One run of a small toothed belt on our robot's telescopic arm must be held still by the head plate while the arm slides past. Design the arm that holds it; 200 a year.

Datum: the edge where the head plate's front face meets its right side. The plate is 15 mm thick and reaches from 105 mm below to 110 mm above datum height.

- Belt grip, 60 high and 32 wide: centred 128.5 mm in front and 67 mm below. The belt's back lies 50 mm out. M4 screws at ±20 mm in height, ±10.5 mm in depth.
- A moving cover passes with walls 74.5 mm out and 146.5 mm in front; it is open at the back.
- A proximity switch faces the plate's side: face 6 mm out, centre 68.5 mm behind the front face, 28 mm below, range 4 mm. On overtravel its target passes a window 20 mm high.

The belt pulls 500 N up or down, reversing every stroke.

The belt runs 50 mm outside the plate's side, so its pull twists the stay, and in thin sheet that stresses it more than the bending does: 500 × 47 = 23.5 N m about the first leg. In flat sheet the twisting stress falls with the sheet's depth. At the grip's own depth, 63 mm, 4 mm steel would see 3 × 23,500 / (63 × 4²) = 70 MPa, reversing all day. The root is therefore deepened by 45 mm to 108 mm, which brings it to 41 MPa. The extra depth tapers off along the slanted leg, where the twist is smaller.

One laser-cut S235 blank with two bends joins everything. A flat leg takes three M5 screws into the plate's side, a slanted leg leads outward, and a last leg carries the grip on four tapped M4 holes and ends 2 mm short of the cover's front wall.

The same blank runs backward as a 16 mm finger. It passes 2 mm from the switch, reaches 7.5 mm beyond its centre and fits the window, so no separate target is needed.

CAD program (CadQuery, mm):

```python
"""Belt stay. The origin lies on the head plate's front face at datum height, 44 mm inward of the datum edge; x points outward, y backward and z up."""

import math
import cadquery as cq

CLEAR = {3: 3.4, 4: 4.5, 5: 5.5, 6: 6.6, 8: 9, 16: 17.5}
STRAP = 4
PLATE = 15  # aluminium plate
SIZE_20_TOP = 30
SIZE_15_TOP = 28
BELT_PITCH = 5
BELT_BACK = 1.2


def pitch_radius(pitch, teeth):
    return pitch * teeth / (2 * math.pi)


HEAD_RIGHT = 44
MIDDLE_D = 48
MIDDLE_Z = -295
MIDDLE_SEAT = 1.5
MIDDLE_FRONT = MIDDLE_SEAT - SIZE_20_TOP - MIDDLE_D
CARRIER_SIZE = (40, 8, 226)
CARRIER_Y = MIDDLE_FRONT + MIDDLE_SEAT - SIZE_15_TOP
INNER_W = 50
INNER_D = 35
INNER_Y = CARRIER_Y - CARRIER_SIZE[1] - INNER_D / 2
DOUBLER_TEETH = 40
GRIP_SHIM = 3
DOUBLER_R = pitch_radius(BELT_PITCH, DOUBLER_TEETH) + BELT_BACK
DOUBLER_X = INNER_W / 2 + GRIP_SHIM + DOUBLER_R
PILLAR_AXIS = 38
DOUBLER_Z = MIDDLE_Z + PILLAR_AXIS
GRIP_SIZE = (60, 32, 8)
GRIP_SCREWS = (2 * 10.5, 2 * 20)  # spacing along y and z
HEAD_GRIP = (DOUBLER_X + DOUBLER_R, INNER_Y, DOUBLER_Z + 190)
STAY_Z, STAY_DOG = (-100, 100), (76, -36, -20)  # at home the finger reaches past the middle of the switch's face
STAY_BENDS_Y = (-52, -102)
GUSSET_Y, GUSSET_H, GUSSET_RUN, GUSSET_R = -29, 45, (6, 58), 20  # the stay's arm deepens from the grip to its root, over this run of the slanted leg
STAY_SCREWS = [(PLATE / 2, z) for z in (-85, 5, 65)]


def outline(corners):
    """A polygon; a third number rounds that corner."""
    points = [corner[:2] for corner in corners]
    sketch = cq.Sketch().polygon(points + points[:1])
    for u, v, radius in (corner for corner in corners if len(corner) == 3):
        sketch = sketch.vertices(cq.selectors.NearestToPointSelector((u, v, 0))).fillet(radius).reset()
    return sketch


def folded(points, thickness):
    """The section of a bent sheet that lies to the left of the points; inside radii are one thickness."""
    points = [cq.Vector(*point) for point in points]
    ways = [(b - a).normalized() for a, b in zip(points, points[1:])]
    radii = [0] + [thickness] * (len(points) - 2) + [0]
    near, far = [], []
    for point, a, b, radius in zip(points, ways[:1] + ways, ways + ways[-1:], radii):
        other = point + cq.Vector(-a.y - b.y, a.x + b.x) * (thickness / (1 + a.dot(b)))
        left = a.cross(b).z > 0
        near.append((point.x, point.y, radius + thickness * left)[: 3 if radius else 2])
        far.append((other.x, other.y, radius + thickness * (not left))[: 3 if radius else 2])
    return outline(near + far[::-1])


(low, high), (reach, *finger) = STAY_Z, STAY_DOG
x, top = HEAD_GRIP[0], HEAD_GRIP[2] + GRIP_SIZE[0] / 2
tip, crest = INNER_Y - GRIP_SIZE[1] / 2, top + GUSSET_H
root, knee = zip((HEAD_RIGHT, x), STAY_BENDS_Y)
along = cq.Vector(*knee) - cq.Vector(*root)

sheet = (
    cq.Workplane("XY", origin=(0, 0, low))
    .placeSketch(folded([(HEAD_RIGHT, reach), root, knee, (x, tip)], STRAP))
    .extrude(high - low)
)
side = [
    (tip, low),
    (PLATE - 1, low),
    (PLATE - 1, finger[0]),
    (reach, finger[0]),
    (reach, finger[1]),
    (PLATE - 1, finger[1]),
    (PLATE - 1, high),
    (-20, high),
    (GUSSET_Y, crest, GUSSET_R),
    (tip, crest),
]
stay = sheet.intersect(cq.Workplane("YZ").placeSketch(outline(side)).extrude(2 * x))

slope = outline([
    (GUSSET_RUN[0], crest),
    (GUSSET_RUN[1], top, GUSSET_R),
    (2 * along.Length, top),
    (2 * along.Length, crest),
])
slanted = cq.Plane(origin=(*root, 0), xDir=along, normal=along.cross(cq.Vector(0, 0, 1)))
stay = stay.cut(cq.Workplane(slanted).placeSketch(slope).extrude(along.Length, both=True))

stay = stay.cut(
    cq.Workplane("YZ", origin=(HEAD_RIGHT, 0, 0))
    .pushPoints(STAY_SCREWS)
    .circle(CLEAR[5] / 2)
    .extrude(STRAP)
)
stay = stay.cut(
    cq.Workplane("YZ", origin=HEAD_GRIP)
    .rarray(*GRIP_SCREWS, 2, 2)
    .circle(4 / 2)
    .extrude(STRAP)
)

result = stay
```
